Two a year: the housing that closes the drive of a trim piston, inside a dry hull. It bolts to a flat head plate. Measure from that joint face and the wheel's axis.

- Wheel: 70 mm over its teeth, which lie 2 to 14 from the joint. It turns in two 47 × 12 ball bearings, one in the head plate, the other starting 16 from the joint. That one takes 1.8 kN, away from the head. The piston's 12 mm lead screw slides through the wheel, along its axis, and reaches up to 330 past the joint.
- Motor: 45 across, axis 45 to one side; 26 pilot, four M4 on a 37 circle, 10 mm shaft 30 long. Its pinion is 25 over the teeth.
- Two 10 mm rods slide through at radius 41, square to the line of centres. Air passes at the same radius, opposite the motor.
- Four M6 tie rods on a 90 square reach 45 past the joint, nuts included.
- Two 4 mm dowels, 8 proud, lie 114 ± 0.05 apart across the axis, 70° from the line of centres.

The bearing has to stay in line with its partner in the head, so gear room, bearing seat and dowel seats are milled in one set-up from 6061 plate. The motor's face follows from the other side.

Two round dowel holes would fight over the ±0.05. One is a 4 mm hole; the other is a slot, 6 × 4.04, along the line of the dowels. Across that line the pin has 0.04 of play, and the bearing, midway between, moves by half of it at most.

The case is 32 thick, which leaves 13 of tie rod for the nuts. The gear room is 16 deep. The bearing rests on a 4 mm shelf round a 40 hole: 1800/(π × 47 × 4) = 3 MPa in shear. Motor screws are sunk 6 from the gear side, with 10 of metal under their heads. Rods and air pass through 12 mm holes.

CAD program (build123d, mm):

```python
"""Gear case."""

import math
from build123d import *

CASE_T = 32
TIE_PITCH = 90
GUIDE_R = 41
CASE_DOWEL = (57, 70)
DOWEL_SLOT, DOWEL_LEAD = (6, 4.04, 9), 0.3  # length, width (within 0.02), depth; one ISO 2338 dowel locates the gear case, and the other, in this slot, only clocks it
SPUR_M = 1.25
WHEEL_TEETH = 54
PINION_TEETH = 18
WHEEL_FACE = 12
SPUR_CENTRES = SPUR_M * (WHEEL_TEETH + PINION_TEETH) / 2
TANK_BEARING = (25, 47, 12)  # 6005
BREATHER = (-41, 0)
GUIDE_D = 10
GEARMOTOR_PILOT = 26
GEARMOTOR_PCD = 37
CLEAR = {3: 3.4, 4: 4.5, 5: 5.5, 6: 6.6, 8: 9}
DOWN = (Align.CENTER, Align.CENTER, Align.MAX)


def sin(angle):
    return math.sin(math.radians(angle))


def cos(angle):
    return math.cos(math.radians(angle))


def polar(r, angle):
    return r * cos(angle), r * sin(angle)


FLIP = Rot(180, 0, 0)


def circle(d, count, z=0, start=0):
    return [Pos(*polar(d / 2, start + 360 * k / count), z) for k in range(count)]


def grid(length, width, z=0):
    return [Pos(i * length / 2, j * width / 2, z) for i in (-1, 1) for j in (-1, 1)]


def each(frames, *places):
    return [frame * place for frame in frames for place in places]


GEARMOTOR_HOLES = circle(GEARMOTOR_PCD, 4, 0, 45)
GUIDES, CASE_DOWELS = circle(2 * GUIDE_R, 2, 0, 90), circle(2 * CASE_DOWEL[0], 2, 0, CASE_DOWEL[1])


def drilled(places, d, depth):
    with Locations(*places):
        Hole(d / 2, depth)


def seat(places, d, depth, lead=0.5):
    """A fitted bore with its lead-in."""
    with Locations(*places):
        Cylinder(d / 2, depth, align=DOWN, mode=Mode.SUBTRACT)
        Cone(d / 2, d / 2 + lead, lead, align=DOWN, mode=Mode.SUBTRACT)


def tank_plan():
    with BuildSketch() as plan:
        with Locations((7, 0)):
            RectangleRounded(138, 124, 16)
    return plan.sketch


depth, motor = WHEEL_FACE + 4, Pos(SPUR_CENTRES, 0)
with BuildPart() as case:
    extrude(tank_plan(), CASE_T)
    with BuildSketch():
        Circle(SPUR_M * (WHEEL_TEETH / 2 + 1) + 2)
        with Locations(motor):
            Circle(GEARMOTOR_PCD / 2 + 6)
        with Locations(*GUIDES, Pos(*BREATHER)):
            Circle(9)
    extrude(amount=depth, mode=Mode.SUBTRACT)
    seat([Pos(0, 0, depth) * FLIP], *TANK_BEARING[1:])
    drilled([Pos()], 40, CASE_T)
    seat([motor * Pos(0, 0, CASE_T)], GEARMOTOR_PILOT, CASE_T)
    with Locations(*each([motor * Pos(0, 0, depth) * FLIP], *GEARMOTOR_HOLES)):
        CounterBoreHole(CLEAR[4] / 2, 4, 6, CASE_T)
    drilled([*GUIDES, Pos(*BREATHER)], GUIDE_D + 2, CASE_T)
    seat(each(grid(TIE_PITCH, TIE_PITCH), FLIP), CLEAR[6], CASE_T)
    seat([CASE_DOWELS[0] * FLIP], 4, 10, DOWEL_LEAD)
    with BuildSketch(CASE_DOWELS[1]):
        SlotOverall(*DOWEL_SLOT[:2], rotation=CASE_DOWEL[1])
    extrude(amount=DOWEL_SLOT[2], mode=Mode.SUBTRACT)
    chamfer(case.edges(Select.LAST).group_by(Axis.Z)[0], DOWEL_LEAD)

result = case.part
```
